An M10 set screw presses on the side of an angle grinder to square it up. Its bare steel end would dig into the painted gear head or the plastic motor housing, so it needs a soft end piece. The screw's tip is threaded right to its end, with a 0.6 mm chamfer. The user turns the screw from its other end with a key, while the tip rubs on the grinder under load. The piece must stay on when the screw is backed off. It carries up to 230 N along the axis, with vibration and a warm gear head. Each stand has two such screws: 40,000 pieces a year.

A pressed-on cap could shake loose, so I mould this one straight onto the screw. The nylon fills the thread over 9 mm and cannot pull off, and nobody has to fit it.

Nor does it unscrew. When the screw is backed off under load, the grinder holds the cap by friction: 230 N × 0.3 × 4.2 mm mean radius is about 0.29 N·m, in the direction that loosens it. But to come off, the cap would have to climb the thread against the same 230 N. With the thread's slope and the same friction, that takes 230 N × 4.5 mm × 0.41, about 0.42 N·m, and still 0.30 N·m if the friction in the thread is only 0.2. The nylon's shrinkage onto the thread comes on top. So the cap turns with the screw and slides on the grinder.

Plain PA6 is tough, slides well on paint and stands a warm gear head. The cap is 16 mm in diameter, which leaves about 3 mm of wall round the M10 thread, and 12 mm high, with a 3 mm floor over the screw's end. Floor and wall are alike, so it cools evenly. The edge of the pressing face is rounded by 1.5 mm so that it does not mark the grinder when the screw meets it at a slight angle. That leaves a flat about 12.6 mm across, and 230 N on 124 mm² is 1.9 MPa, gentle enough for a plastic housing. One degree of draft lets it out of the mould.

The part in FreeCAD (millimetres):

```python
"""Bolt cap. Moulded round the tip of an alignment bolt, whose thread keeps it on."""

import math

import FreeCAD as App
import Part
from FreeCAD import Vector

CAP_D = 16
CAP_H = 12
CAP_FLOOR = 3


def top_edges(shape):
    top = shape.BoundBox.ZMax
    return [e for e in shape.Edges if e.BoundBox.ZMin > top - 0.01]


def cap_insert():
    core = Part.makeCylinder(10 / 2, CAP_H - CAP_FLOOR)
    return core.makeChamfer(0.6, top_edges(core))


cap = Part.makeCone(CAP_D / 2, CAP_D / 2 - CAP_H * math.tan(math.radians(1)), CAP_H)
cap = cap.makeFillet(1.5, top_edges(cap))
cap = cap.cut(cap_insert())

result = cap
Part.show(result)
```
